The right wall of a coffee machine's body has an opening through which hoses and plugs are joined late in assembly. This part closes it and can be removed for service.

Datum: the opening's lower front corner, on the wall's outer face.
- Opening 106 mm wide and 156.5 mm high. The wall is 2.5 mm thick and leans out 0.6° towards the top.
- The outer 1.25 mm of the wall is cut back 2 mm further at both sides.
- The base closes the bottom. It has two 3.3 mm holes for 2.9 mm tapping screws from below, 8 and 98 mm from the front and 4.8 mm inside the outer face; 10.5 mm of screw stands above it.
- A pump stands 5.5 mm behind the outer face, from 42 to 92 mm back and 11 to 44 mm up.
- Mains parts lie behind: no tool-free opening, flame-retardant.
- 200,000 a year.

Only the bottom edge offers screws, so the top has to hold itself. I give it a tongue 1.8 mm thick that reaches 3.5 mm up behind the opening's upper edge. The panel goes in tilted, top first, and two screws from below lock it. They enter upright bosses 13.5 mm tall with 12 mm pilot holes, placed outside the pump's stretch.

It is moulded in flame-retardant ABS, because mains parts lie behind it. The wall is 2.5 mm, flush with the body. At both sides the outer 1.2 mm runs 2 mm wider and lies in the rebates, so there is no straight gap to the live side. The sides have 0.2 mm of play and the top 0.5 mm.

The bosses taper inwards, so the panel leaves its mould sideways; only the two pilot holes need a slide from below.

The model, in CadQuery:

```python
"""Side panel. Shuts the body once hoses and plugs are on. It hooks behind the lintel and is screwed to the base.
The origin is the machine's, with x out through the wall, y to the back and z up; the brief's datum lies at (114.3, 12, 15.5)."""

from math import radians, tan
import cadquery as cq

DRAFT = 0.6  # the wall leans by this, and bosses and pilot holes taper by it
LEAN = tan(radians(DRAFT))
WALL = 2.5
THIN = 2
BOSS = 7
PILOT = 2.3
PILOT_DEPTH = 12
BASE_Z = 15.5
FLARE_Z = 179
SIDE_X = 116
PANEL_Y, PANEL_TOP, PANEL_LAP, PANEL_SCREWS = (12, 118), 172, 2, [(109.5, 20), (109.5, 110)]  # service panel


def side_slab(outer, inner, y0, y1, z0, z1):
    """A layer of the body's right wall, between two depths under its face."""
    corners = [(SIDE_X + (z - FLARE_Z) * LEAN - depth, z) for depth, z in ((inner, z0), (outer, z0), (outer, z1), (inner, z1))]
    return cq.Workplane("XZ", origin=(0, y0, 0)).polyline(corners).close().extrude(-(y1 - y0))


y0, y1, top = PANEL_Y[0] + 0.2, PANEL_Y[1] - 0.2, PANEL_TOP - 0.5
panel = (
    side_slab(0, WALL / 2 - 0.05, y0 - PANEL_LAP, y1 + PANEL_LAP, BASE_Z, top)
    .union(side_slab(1, WALL, y0, y1, BASE_Z, top))
    .union(side_slab(1, WALL + 1.9, y0 + 10, y1 - 10, top - THIN, top))
    .union(side_slab(WALL + 0.1, WALL + 1.9, y0 + 10, y1 - 10, top - 1, top + 4))
)

for x, y in PANEL_SCREWS:
    height = PILOT_DEPTH + 1.5
    boss = (
        cq.Workplane(cq.Plane(origin=(x + 3, y, BASE_Z), xDir=(0, 0, 1), normal=(-1, 0, 0)))
        .center(height / 2, 0)
        .rect(height, BOSS)
        .extrude(3 + BOSS / 2, taper=DRAFT)
    )
    # A drafted hole for a tapping screw; PILOT is its mean size.
    pilot = (
        cq.Workplane("XY", origin=(x, y, BASE_Z))
        .circle((PILOT + PILOT_DEPTH * LEAN) / 2)
        .extrude(PILOT_DEPTH, taper=DRAFT)
    )
    panel = panel.union(boss).cut(pilot)

result = panel
```
